The column of a floor-standing lifting arm is a steel tube, 178 mm outside, standing on a 20 mm foot plate 510 mm square. This part braces the corner between them; four stand 90° apart, on the plate's diagonals.
- It meets the tube's side and the plate's top at a right angle. A fillet weld already runs round the tube's foot and must be cleared.
- On each diagonal a sunk M16 screw lies 311 mm from the column's axis, in a recess 38 mm across. A key must reach it from above.
- The column brings a tilting moment of 6 kNm to the plate, from any direction.
- It stands indoors, where pallet trucks bump it.
- 480 a year.

The brace only has to spread the tube's bending into the plate, so a flat triangle of weldable S235, laser-cut and welded along both edges, is enough.

It runs 170 mm out and 300 mm up. The toe ends 259 mm from the column's axis, 33 mm short of the screw's recess. A 22 mm cope at the corner steps over the tube's own weld. The outer end is left 95 mm high and the top 40 mm wide, so neither tapers to a thin tip that burns away in welding or bends when a truck hits it.

If the two gussets on one diagonal took the whole 6 kNm, each would press with about 16 kN at a mean radius of 185 mm. Over a foot of 148 × 15 mm that is 7 MPa, so strength doesn't set the 15 mm. A 76 mm hole takes out half a kilogram and leaves at least 36 mm all round.

The part in CadQuery (millimetres):

```python
"""Gusset, drawn lying flat: x runs out from the tube's side, 89 mm from the column's axis, and y up from the plate's top."""

import cadquery as cq

GUSSET_T, GUSSET_W, GUSSET_H, GUSSET_TOE, GUSSET_TOP, GUSSET_COPE = 15, 170, 300, 95, 40, 22
GUSSET_HOLE, GUSSET_HOLE_D = (82, 95), 76


def make_gusset():
    return (
        cq.Workplane("XY")
        .polyline([(GUSSET_COPE, 0), (GUSSET_W, 0), (GUSSET_W, GUSSET_TOE), (GUSSET_TOP, GUSSET_H), (0, GUSSET_H), (0, GUSSET_COPE)])
        .close()
        .moveTo(*GUSSET_HOLE)
        .circle(GUSSET_HOLE_D / 2)
        .extrude(GUSSET_T)
    )


result = make_gusset()
```
